Please design the straight lower arm of a pallet truck's tiller. Heights are measured along the arm from its pivot axis.

Two cheek plates come up from the pivot to height 135. Their inner faces are 40 apart, and they are 44 wide at the top. At 222, on the centre line, the arm meets the tiller's neck, a tube of 60 x 40 outside, which leans forward by a further 16°. A gas spring with a 15 mm body works along the arm and pushes with 300 N on a 6 mm cross pin at 175, on the centre line. Two leads of 5 and 3 mm run up to the head. Fixed stop bars sweep a radius of 59 about the pivot.

The operator may pull with 300 N in any direction, 390 from the pivot. Indoor use; 200 a year.

Spring and leads need a sheltered way up, so the arm is a tube: 60 x 40 x 3 in S235, the same outside as the neck. Its 40 mm width fits straight between the cheeks. They are narrower than its 60 mm sides, which leaves a ledge for the welds.

Sideways pull is the weak direction. Above the cheeks it gives 300 x 0.255 = 77 N m, and 6.7 cm³ of section modulus keep that to 11 MPa. So 3 mm is chosen for easy welding more than for strength.

The lower end is sawn square at 70, which is 11 mm clear of the stop bars and leaves 65 mm of overlap with the cheeks. The upper end is mitred at 8°, half the bend, so that it meets the neck edge to edge. One 6 mm cross hole takes the spring's pin.

CAD program (CadQuery, mm):

```python
"""Tiller arm."""

import math
import cadquery as cq

STRUT_S = 175
ARM_DEEP = 60
ARM_WIDE = 40
ARM_WALL = 3
ARM_FROM = 70
ARM_TO = 222
HEAD_BEND = 16


def arm_tube(start, end, mitre_at):
    outer = (
        cq.Workplane("XY", origin=(0, 0, start))
        .rect(ARM_DEEP, ARM_WIDE)
        .extrude(end - start)
        .edges("|Z")
        .fillet(2 * ARM_WALL)
    )
    bore = (
        cq.Workplane("XY", origin=(0, 0, start))
        .rect(ARM_DEEP - 2 * ARM_WALL, ARM_WIDE - 2 * ARM_WALL)
        .extrude(end - start)
        .edges("|Z")
        .fillet(ARM_WALL)
    )
    rise = ARM_DEEP * math.tan(math.radians(HEAD_BEND / 2))
    mitre = (
        cq.Workplane("XZ")
        .polyline([
            (-ARM_DEEP, mitre_at + rise),
            (ARM_DEEP, mitre_at - rise),
            (ARM_DEEP, mitre_at + 20),
            (-ARM_DEEP, mitre_at + 20),
        ])
        .close()
        .extrude(ARM_WIDE, both=True)
    )
    return outer.cut(bore).cut(mitre)


strut_hole = cq.Workplane("XZ").center(0, STRUT_S).circle(6 / 2).extrude(ARM_WIDE, both=True)
tube = arm_tube(ARM_FROM, ARM_TO + 10, ARM_TO).cut(strut_hole)

result = tube
```
